A removable 14 mm round bar runs across the outside of a cash door, and this bracket holds its right end to a wooden panel. Take the bar's axis height and the panel's face as zero, and x to the right from a line 5 mm outside the door's frame: the bar runs 42 mm in front of the panel, two M6 panel bolts sit at x 30, 102 mm below and 22 mm above it, and a 3 mm lug on the bar comes to rest against this bracket's outer side. An 8 mm padlock shackle joins lug and bracket 47 mm below the bar; the padlock's notch is 14 mm wide and its floor lies 68 mm below the bar. Someone may pull the bar with 500 N at this end; use is indoors and public, with 200 wanted each year.

The bracket faces the public and must not bend under a pull, so it is 3 mm 304, laser-cut, bent once, tumbled and polished.

A web stands 60 mm out from the panel, edge-on to the pull, and a 42 mm flange takes the bolts. The web's 14.6 mm hole lets the 14 mm bar slide in. A 10 mm hole 47 mm below takes the shackle.

The flange is 156 mm high to reach both bolts. The web stops 63 mm below the bar, because the padlock's notch ends at 68; a full-length web would keep the padlock from going on. Web and lug together fill 6 mm of the 14 mm notch.

The flange bends most at its bolt line, 28.5 mm from the web's middle. Of 500 N the upper bolt's share is 500 x 102 / 124 = 411 N, before prying. If only the web's 101 mm of height works, less a 6.6 mm hole, that gives 411 x 28.5 / (94 x 3² / 6) = 83 MPa. The web's outer corners have a 4 mm radius.

The part in build123d (millimetres):

```python
"""Right bar bracket."""

from functools import cache
from build123d import *

CLEAR = {3: 3.4, 3.5: 4, 4: 4.5, 4.2: 4.5, 5: 5.5, 6: 6.6, 8: 9}  # clearance holes, ISO 273
HASP_T, HASP_HOLE = 3, 10
WEB_REACH = 60
WEB_FLANGE = 42
WEB_Z = 172
WEB_TOP = 328
WEB_SHORT_Z = 227
WEB_BOLT_OUT, WEB_BOLT_ZS = 30, (188, 312)
BAR_D = 14
BAR_Y = -42
BAR_Z = 290
BAR_PADLOCK_Z = 243
RIGHT = (1, 0, 0)
BACK = (0, 1, 0)
CUT = Mode.SUBTRACT
HANGING = (Align.CENTER, Align.CENTER, Align.MAX)


def facing(x, y, z, way, x_dir=None):
    """A place whose z axis points that way."""
    return Plane((x, y, z), x_dir or (BACK if way[0] else RIGHT), way).location


def block(x0, x1, y0, y1, z0, z1, mode=Mode.ADD):
    with Locations(((x0 + x1) / 2, (y0 + y1) / 2, (z0 + z1) / 2)):
        Box(abs(x1 - x0), abs(y1 - y0), abs(z1 - z0), mode=mode)


def drill(spots, d, depth):
    """Holes that enter at each place and run against its z axis."""
    with Locations(*spots):
        Cylinder(d / 2, depth, align=HANGING, mode=CUT)


def bent(points, t, r=None):
    """Section of a sheet folded along the points, with the metal on their left and an inside radius r (t if left out)."""
    near = [Vector(p) for p in points]
    ways = [(b - a).normalized() for a, b in zip(near, near[1:])]
    lefts = [Vector(-w.Y, w.X) for w in ways]
    far = [p + (m + n) * (t / (1 + m.dot(n))) for p, m, n in zip(near, [lefts[0], *lefts], [*lefts, lefts[-1]])]
    with BuildSketch() as section:
        Polygon(*near, *far[::-1], align=None)
        for p, q, a, b in zip(near[1:], far[1:], ways, ways[1:]):
            outer, inner = (p, q) if a.cross(b).Z > 0 else (q, p)
            fillet(section.vertices().sort_by_distance(inner)[0], r or t)
            fillet(section.vertices().sort_by_distance(outer)[0], (r or t) + t)
    return section.sketch


def bar_bracket(hand, bottom, padlock_z):
    """Bolted to the front panel; its web takes the locking bar and a padlock. Drawn from the web's inner face, at the bar's height."""
    line = [(WEB_FLANGE, 0), (0, 0), (0, -WEB_REACH)] if hand > 0 else [(0, -WEB_REACH), (0, 0), (-WEB_FLANGE, 0)]
    with BuildPart() as part:
        with BuildSketch(Plane.XY.offset(WEB_Z - BAR_Z)):
            add(bent(line, HASP_T))
        extrude(amount=WEB_TOP - WEB_Z)
        if bottom > WEB_Z:
            block(-3 * HASP_T, 3 * HASP_T, -WEB_REACH, 0, WEB_Z - BAR_Z, bottom - BAR_Z, CUT)
        fillet(part.edges().filter_by(Axis.X).group_by(Axis.Y)[0], 4)
        drill([facing(HASP_T, BAR_Y, 0, RIGHT)], BAR_D + 0.6, 2 * HASP_T)
        drill([facing(HASP_T, BAR_Y, padlock_z - BAR_Z, RIGHT)], HASP_HOLE, 2 * HASP_T)
        drill([facing(hand * WEB_BOLT_OUT, 0, z - BAR_Z, BACK) for z in WEB_BOLT_ZS], CLEAR[6], HASP_T)
    return part.part


@cache
def make_right_bar_bracket():
    return bar_bracket(1, WEB_SHORT_Z, BAR_PADLOCK_Z)


result = make_right_bar_bracket()
```
